A model aircraft's wheels have one-piece foam tyres, so each hub is made as two halves that enter from either side and are joined for good inside; this part is the half, and 1,800 are needed a year. The tyre's bore is 25.2 mm, 18 mm long between its seating faces, with a 42 mm recess outside each face; the hub turns on a plain steel axle of 4 mm, between stops 23.5 mm apart. It carries 150 N in a landing, spins at up to 3,000 rpm, gets no grease and meets wet grass.

Six to an aircraft justifies a mould, provided both halves come out of the same one. Each half therefore has a peg on one side of the axle and a matching hole on the other, both 7.6 mm out, so a second copy turned over locks into the first. The halves are then welded by ultrasound, since the joint is out of reach inside the foam. Plain flats can't be relied on to weld, as nothing starts the melt, so the barrel's end face, 1.7 mm wide, has a pointed ridge 0.5 mm high and 1 mm wide at its foot. It runs round the peg's half of the circle only, so that it meets a flat on the turned-over copy, and stops 0.4 mm short at each end, clear of that copy's own ridge. Even so the weld is unproven: PA6 damps ultrasound and is best welded within about 6 mm of the tool, which here can press only on the flange's outer face, 11 mm from the joint. The first halves, still dry from the mould, must be welded in a tyre and pulled apart before the rest are made.

The barrel is 26 mm across, which stretches the foam slightly so that it grips. A 42 mm flange, 9 mm from the joint, holds each side of the tyre. The boss stands 0.5 mm proud of it, so only the boss rubs on the stops, with 0.25 mm of play at each end, or 0.18 mm if all of the ridge's melt stays in the joint, as a film of 0.15 mm.

PA6 runs dry on steel and stands a knock. Barrel, flange and boss are all about 2 mm thick, so they cool evenly. The walls have 1° of draft toward the joint. The bore is tightest, 4.2 mm, at the outer end, which puts the two bearing places as far apart as the hub allows.

The model, in build123d:

```python
"""Wheel hub. Half a hub; two are pegged and welded together inside the tyre. 1 degree of draft."""

from math import radians, tan
from build123d import *

HUB_D = 42
HUB_BARREL = 26
HUB_HALF = 11.5
HUB_FLANGE = (9, 11)
HUB_POST, HUB_POST_Y, HUB_PEG = 4.2, 7.6, 1.6
HUB_RIDGE = (0.5, 1, 2)  # starts the weld: height, width of its foot, and degrees left free at each end
AXLE_D = 4
LOW = (Align.CENTER, Align.CENTER, Align.MIN)
HIGH = (Align.CENTER, Align.CENTER, Align.MAX)


def tand(angle):
    return tan(radians(angle))


low, high = HUB_FLANGE
bore, boss, barrel, draft = AXLE_D / 2 + 0.1, AXLE_D / 2 + 2.2, HUB_BARREL / 2, low * tand(1)
with BuildPart() as hub:
    with BuildSketch(Plane.XZ):
        Polygon((bore, low), (bore + draft, 0), (boss - draft, 0), (boss, low), (barrel - 2, low), (barrel - 2 + draft, 0), (barrel - draft, 0), (barrel, low), (HUB_D / 2, low), (HUB_D / 2 - 0.1, high - 0.6),
                (HUB_D / 2 - 0.7, high), (boss + 0.5, high), (boss, HUB_HALF), (bore + 0.3, HUB_HALF), (bore, HUB_HALF - 0.3), align=None)
    revolve()
    with Locations((0, HUB_POST_Y, low)):
        Cone(HUB_PEG / 2 - 0.05, HUB_PEG / 2 + draft, low + 2, align=HIGH)
    with Locations((0, -HUB_POST_Y)):
        Cone(HUB_POST / 2 - draft, HUB_POST / 2, low, align=LOW)
    fillet(hub.edges().filter_by_position(Axis.Z, low, low).filter_by(GeomType.CIRCLE).filter_by(lambda edge: bore + 0.1 < edge.radius < barrel - 1 or edge.arc_center.Y != 0), 0.5)
    with Locations((0, -HUB_POST_Y)):
        Cone(HUB_PEG / 2 + 0.05, HUB_PEG / 2 - 0.05, low - 0.5, align=LOW, mode=Mode.SUBTRACT)
    ridge, foot, free = HUB_RIDGE
    with BuildSketch(Plane(Rot(0, 0, free) * Rot(90, 0, 0))):
        Polygon((barrel - 1 - foot / 2, 0), (barrel - 1, -ridge), (barrel - 1 + foot / 2, 0), align=None)
    revolve(revolution_arc=180 - 2 * free)  # on the peg's half only, to meet a flat on the other copy

result = hub.part
```
